Background: a servo motor turns a robot's forearm through a spur stage and a 36.75:1 reducer. The small gear on the motor is wanted, 120 a year.

Requirements, with distances from the motor's mounting face along its shaft:
- Shaft 19 mm, ending at 32, with a fitted key 6 wide that stands 2.5 mm proud, from 9 to 30.
- Mating wheel: module 2, 74 teeth, 20 degrees, straight, thinned by 0.12 mm; teeth from 18 to 38; centre distance 96 mm.
- Room: a round pocket of 62 mm, from 4 to 42, open toward the wheel.
- Torque 7 N m steady and 17.5 N m peak, both ways, at up to 3700 rpm, in grease.
- Little backlash, since it shows at the tool.
- It must come off the shaft without a press once the motor is out.

Centre distance and wheel leave one tooth count: 2 × 96 / 2 − 74 = 22. The gear is then 48 mm over its tips, well inside the pocket.

At peak the teeth push with 17.5 / 0.022 = 795 N. Over the full 20 mm width that is about 60 MPa at the root, so wear decides the material rather than strength. I use 16MnCr5, hobbed, case-hardened and ground. The teeth are thinned by 0.12 mm for running backlash. With the wheel's own 0.12 mm that makes 0.24 mm at the pitch circle: 0.24 / 74 rad, or 0.19 degrees, at the wheel, and 0.005 degrees at the forearm, behind the reducer.

The wheel's teeth reach 6 mm past the shaft's end. A hub 36 mm across and 12 long, on the motor's side, brings the grip on the shaft to 26 mm and covers the whole key.

The bore is 19.02 mm, a sliding fit. An M5 set screw in the hub, opposite the keyway, stops it creeping along. The keyway lies under a tooth, where the rim is thickest.

CAD program (build123d, mm):

```python
"""Axis 4 pinion. z = 0 is the toothed end, 38 mm from the motor's mounting face; z points toward the motor."""

import math
from functools import cache
from typing import NamedTuple
from build123d import *

PITCH = {3: 0.5, 4: 0.7, 5: 0.8, 6: 1, 8: 1.25, 10: 1.5, 12: 1.75, 16: 2, 20: 2.5}
KEYS = {19: (6, 2.5, 2.8), 32: (10, 3, 3.3), 40: (12, 3, 3.3)}  # DIN 6885 by shaft: width, height over the shaft, depth in the hub
LEAD_IN = 1
BACKLASH = 0.12
HUB_PLAY = 0.02
SET_SCREW = (5, 8)
FLIP = Rot(0, 180, 0)
CUT = Mode.SUBTRACT


def facing(way, x=0, y=0, z=0):
    """A place whose z points along one axis of the part."""
    u, w = {"+x": ((0, 1, 0), (1, 0, 0)), "-x": ((0, -1, 0), (-1, 0, 0)), "+y": ((-1, 0, 0), (0, 1, 0)),
            "-y": ((1, 0, 0), (0, -1, 0)), "+z": ((1, 0, 0), (0, 0, 1)), "-z": ((-1, 0, 0), (0, 0, -1))}[way]
    return Location(Plane(origin=(x, y, z), x_dir=u, z_dir=w))


def up(z):
    return Pos(0, 0, z)


def polar(radius, angle):
    return radius * math.cos(math.radians(angle)), radius * math.sin(math.radians(angle))


def corners_of(width, height):
    return tuple((u * width / 2, v * height / 2) for u, v in ((1, 1), (-1, 1), (-1, -1), (1, -1)))


class Holes(NamedTuple):
    """Like holes. Each place is a mouth, with z out of the metal; a counterbore (d, height) stands above the mouth."""
    places: tuple
    d: float
    depth: float
    kind: str = "drilled"  # or "tapped", "reamed"
    through: bool = True
    counterbore: tuple = ()
    fine: float = 0

    @property
    def pitch(self):
        return self.fine or PITCH[self.d]

    @property
    def core(self):
        return {"tapped": lambda: round(self.d - self.pitch + 0.01, 1), "reamed": lambda: self.d - 0.2, "drilled": lambda: self.d}[self.kind]()

    @property
    def drill_depth(self):
        return self.depth + (2 * self.pitch if self.kind == "tapped" and not self.through else 0)


def holes_at(at, spots, d, depth, kind="drilled", through=True, **more):
    return Holes(tuple(at * Pos(u, v) for u, v in spots), d, depth, kind, through, **more)


class Seat(NamedTuple):
    """A bored seat with a lead-in. at is its mouth, with z out of the metal."""
    at: Location
    d: float
    depth: float
    floor: bool = True
    lead_in: float = LEAD_IN


class Motor(NamedTuple):
    """An AC servo motor with an IEC flange at z = 0 and its shaft toward -z."""
    name: str
    torque: float  # rated, N m
    side: float
    length: float
    flange: float
    pilot: tuple
    screws: tuple  # size, bolt circle
    shaft: tuple
    bearings: tuple  # bore, outside, width, height of each
    stator: tuple  # outside, bore, from, to
    brake: tuple  # outside, from, to
    resolver: tuple
    tail: tuple  # round rear cap: across, length
    plug: tuple  # across, half the pitch, height on the motor
    grams: tuple  # housing, stator, rotor, front and rear bearing, brake, resolver


WRIST_MOTOR = Motor("AC servo motor 100 mm 400 V 2.2 kW 7 N m, to 4500 rpm, IP65, with shaft seal, resolver and 24 V brake of 9 N m", 7, 100, 160, 10, (95, 3), (8, 115), (19, 32),
                    ((25, 47, 12, 0), (15, 32, 9, 103)), (88, 50, 16, 99), (70, 114, 136), (37, 140, 156), (76, 22), (18, 10, 100), (1550, 2300, 1050, 70, 30, 520, 110))
WRIST_MODULE = 2
PINION_4_TEETH = 22
WRIST_GEAR_WIDTH = 20


def plane_z(z):
    return Plane.XY.offset(z)


def outline(plane, corners, radius=0):
    """A sketch through corners (u, v) or (u, v, radius)."""
    with BuildSketch(plane) as sketch:
        Polygon(*(c[:2] for c in corners), align=None)
        for c in corners:
            if r := c[2] if len(c) > 2 else radius:
                fillet(sketch.vertices().sort_by_distance((c[0], c[1], 0))[0], r)
    return sketch.sketch


def oblong(plane, width, height, radius=0, centre=(0, 0)):
    return outline(plane, [(centre[0] + u, centre[1] + v) for u, v in corners_of(width, height)], radius)


def spin(corners, at=Location(), mode=Mode.ADD):
    """Revolves a section (radius, height) about the z axis of a place."""
    revolve(outline(Plane.XZ, corners).moved(at), Axis(at.position, Plane(at).z_dir), mode=mode)


def barrel(at, d, z0, z1, bore=0, mode=Mode.ADD):
    spin([(bore / 2, z0), (d / 2, z0), (d / 2, z1), (bore / 2, z1)], at, mode)


def block(x0, x1, y0, y1, z0, z1, mode=Mode.ADD, radius=0):
    extrude(oblong(plane_z(z0), x1 - x0, y1 - y0, radius, ((x0 + x1) / 2, (y0 + y1) / 2)), z1 - z0, dir=(0, 0, 1), mode=mode)


def bore(*seats, stock=0):
    for seat in seats:
        r, lead, depth = seat.d / 2 - stock, seat.lead_in * (not stock), seat.depth - stock * (1 if seat.floor else -1)
        if depth > 0:
            spin([(0, stock), (r + lead, stock), *([(r, -lead)] if lead else []), (r, -depth), (0, -depth)], seat.at, CUT)


def hole_tool(holes):
    r, over = holes.d / 2, 1 if holes.through else 0
    top = holes.counterbore[1] + 0.5 if holes.counterbore else 0.5
    mouth = [(holes.counterbore[0] / 2, top), (holes.counterbore[0] / 2, 0), (r, 0)] if holes.counterbore else [(r, top)]
    point = [(holes.core / 2, -holes.depth), (holes.core / 2, -holes.drill_depth)] if holes.drill_depth > holes.depth else []
    with BuildPart() as tool:
        spin([(0, top), *mouth, (r, -holes.depth - over), *point, (0, -holes.drill_depth - over)])
    return tool.part


def drill(*patterns):
    for holes in patterns:
        tool = hole_tool(holes)
        add([tool.moved(at) for at in holes.places], mode=CUT)


def gear_outline(plane, module, teeth):
    """Involute teeth of 20 degrees, the first on the plane's x axis."""
    pitch, angle = module * teeth / 2, math.radians(20)
    base, tip, root = pitch * math.cos(angle), pitch + module, pitch - 1.25 * module

    def half(r):
        roll = math.acos(min(base / r, 1))
        return math.degrees((math.pi * module / 2 - BACKLASH) / (2 * pitch) + math.tan(angle) - angle - math.tan(roll) + roll)

    radii = [root + (tip - root) * k / 6 for k in range(7)]
    edges = []
    for k in range(teeth):
        a, step = 360 * k / teeth, 360 / teeth
        rising, falling = [polar(r, a - half(r)) for r in radii], [polar(r, a + half(r)) for r in reversed(radii)]
        edges += [Edge.make_spline([Vector(p) for p in rising]), Edge.make_three_point_arc(rising[-1], polar(tip, a), falling[0]),
                  Edge.make_spline([Vector(p) for p in falling]), Edge.make_three_point_arc(falling[-1], polar(root, a + step / 2), polar(root, a + step - half(root)))]
    return plane * Face(Wire(edges))


def keyed_bore(shaft, z0, z1):
    width, _, depth = KEYS[shaft]
    barrel(Location(), shaft + HUB_PLAY, z0, z1, mode=CUT)
    block(-width / 2, width / 2, 0, shaft / 2 + depth, z0, z1, CUT)


def set_screw_hole(hub, shaft, z):
    """Opposite the keyway."""
    return holes_at(facing("-y", y=-hub / 2, z=z), ((0, 0),), SET_SCREW[0], (hub - shaft) / 2, "tapped")


def hub_hole(width, shaft, hub):
    return set_screw_hole(hub[0], shaft, width + hub[1] / 2)


def spur_gear(module, teeth, width, shaft, hub):
    """A gear that slides on its shaft, and is held by a key and a set screw; the keyway lies under a tooth."""
    length = width + hub[1]
    with BuildPart() as part:
        extrude(gear_outline(Plane.XY.rotated((0, 0, 90)), module, teeth), width, dir=(0, 0, 1))
        barrel(Location(), hub[0], width, length)
        keyed_bore(shaft, 0, length)
        for at in (up(length), FLIP):
            bore(Seat(at, shaft + HUB_PLAY, 1, lead_in=0.5))
        drill(hub_hole(width, shaft, hub))
    return part.part


PINION_4_HUB = (36, 12)


@cache
def make_axis_4_pinion():
    return spur_gear(WRIST_MODULE, PINION_4_TEETH, WRIST_GEAR_WIDTH, WRIST_MOTOR.shaft[0], PINION_4_HUB)


result = make_axis_4_pinion()
```
